This cover closes one end of a wheeled chassis, between the deck and the track, and keeps hands and dust away from the axles and belt.

Heights are from the axle line, widths from the chassis centre:
- Two bearing housings, 136 mm to each side, offer a common flat face, each with an M4 thread 40 mm above the axle
- A 22 mm spacer turns with each axle and passes through the cover
- Deck 360 mm wide, underside 65.9 mm up
- Wheels turn 6.5 mm in front of the housings' face
- Fittings at the track's ends pass beneath, reaching up to 27 mm below the axle line
- No working load, only knocks
- Visible from outside; 400 a year

With only 6.5 mm before the wheels, the cover has to be flat. A 1.52 mm sheet plus a 2.2 mm button head takes 3.7 mm and leaves 2.8 mm.

5052 sheet is laser-cut, its edges brushed and the piece powder coated. There are no bends, so 400 a year need no tool.

The plate is as wide as the deck, 360 mm, and ends 0.5 mm under it. Its lower edge lies 20.2 mm below the axle line, so it passes 7 mm over the track's end fittings.

Two 25 mm holes leave 1.5 mm round the turning spacers. The screw holes are 5.1 mm for M4, which lets the sheet shift by 0.55 mm at most. A cover fitted carelessly therefore still can't rub. Corners have a 2 mm radius and cut edges a 0.3 mm break.

The model, in CadQuery:

```python
"""End skirt."""

import cadquery as cq

BOTH = (-1, 1)
THIN = 1.52
EDGE_BREAK = 0.3  # brushed onto the cut edges of pieces that are too large to tumble
PLATE_8 = 7.94
PLATE_16 = 15.88
CLEAR = {3: 3.4, 4: 4.5, 5: 5.5, 6: 6.6, 8: 9}
AXLE_BEARING = (17, 22.8, 35, 10)
RUN_Z = 62
GAUGE = 500
WIDTH = 360
DECK_Z = 198
WHEEL_D, WHEEL_W, WHEELBASE = 125, 48, 272
TYRE_SQUASH = 0.3  # under the printer's weight
AXLE_Z = RUN_Z + WHEEL_D / 2 - TYRE_SQUASH
WHEEL_IN = (GAUGE - WHEEL_W) / 2  # from the middle of the axle
SUPPORT_OUT = 219.5
SUPPORT_H = DECK_Z - PLATE_8 - AXLE_Z
BEARING_IN = SUPPORT_OUT - PLATE_16
WHEEL_SPACER = (17.5, 22, WHEEL_IN - BEARING_IN - AXLE_BEARING[3])
SKIRT_Z = 104
SKIRT_SCREW = (0, 40)

edge = EDGE_BREAK
bottom, top = SKIRT_Z - AXLE_Z, SUPPORT_H - 0.5

part = (
    cq.Workplane("XY", origin=(0, bottom, 0))
    .box(WIDTH, top - bottom, THIN, centered=(True, False, False))
    .edges("|Z")
    .fillet(2)
    .faces("|Z")
    .edges()
    .chamfer(edge)
)

# the round holes keep their sharp edges
part = (
    part.faces(">Z")
    .workplane(origin=(0, 0, 0))
    .pushPoints([(side * WHEELBASE / 2, 0) for side in BOTH])
    .hole(WHEEL_SPACER[1] + 3)
    .faces(">Z")
    .workplane(origin=(0, 0, 0))
    .pushPoints([(side * WHEELBASE / 2, SKIRT_SCREW[1]) for side in BOTH])
    .hole(CLEAR[4] + 0.6)
)

result = part
```
